Damp exhaust air leaves the fan of a window cleaning robot through an upright duct and must pass into the slots of the cover without leaking onto the electronics beside it. The duct's rim is 19.3 x 22.3 mm outside and 15.3 x 18.3 mm inside; the cover's flat underside comes down straight onto it and stops 2 mm above, and its slots fill 13.5 x 17.6 mm, set 0.3 mm off the duct's centre along the short side. This seal bridges the gap, is squeezed again each time the cover is refitted, and is needed 30,000 times a year.

Both faces are flat and close squarely, so a ring cut from foam sheet is enough. I take 3 mm foam: the 2 mm gap squeezes it by a third, which leaves some reserve for tolerances in the height of duct and cover.

The opening is 15.2 x 18.2 mm. It follows the duct's inner edge and keeps all the slots free. The duct's wall is only 2 mm wide, so I make the ring 3.2 mm wide and let it overhang on the outside by about 1.1 mm. If it is stuck on 0.5 mm askew, it still covers the whole wall on one side and just over 1.5 mm of it on the other, which is enough to seal. It is glued to the duct and stays there when the cover is lifted.

CAD program (build123d, mm):

```python
"""Exhaust gasket.

X and Y are counted from the fan's axis, so the duct's centre lies at (43, 19.5); Z = 0 is the duct's rim.
CHIMNEY is the inside of the duct at its foot, 16 x 19; it narrows to 15.3 x 18.3 at the rim."""

from functools import cache
from build123d import *

FAN_GASKET_T = 3
VOLUTE_RIGHT = 51
CHIMNEY = (35, VOLUTE_RIGHT, 10, 29)


def outline(x0, x1, y0, y1, r=0):
    with BuildSketch() as s:
        with Locations(((x0 + x1) / 2, (y0 + y1) / 2)):
            RectangleRounded(x1 - x0, y1 - y0, r) if r else Rectangle(x1 - x0, y1 - y0)
    return s.sketch


@cache
def make_exhaust_gasket():
    x0, x1, y0, y1 = CHIMNEY
    with BuildPart() as p:
        with BuildSketch():
            add(outline(x0 - 2.8, x1 + 2.8, y0 - 2.8, y1 + 2.8, 5.8))
            add(outline(x0 + 0.4, x1 - 0.4, y0 + 0.4, y1 - 0.4, 2.6), mode=Mode.SUBTRACT)
        extrude(amount=FAN_GASKET_T)
    return p.part


result = make_exhaust_gasket()
```
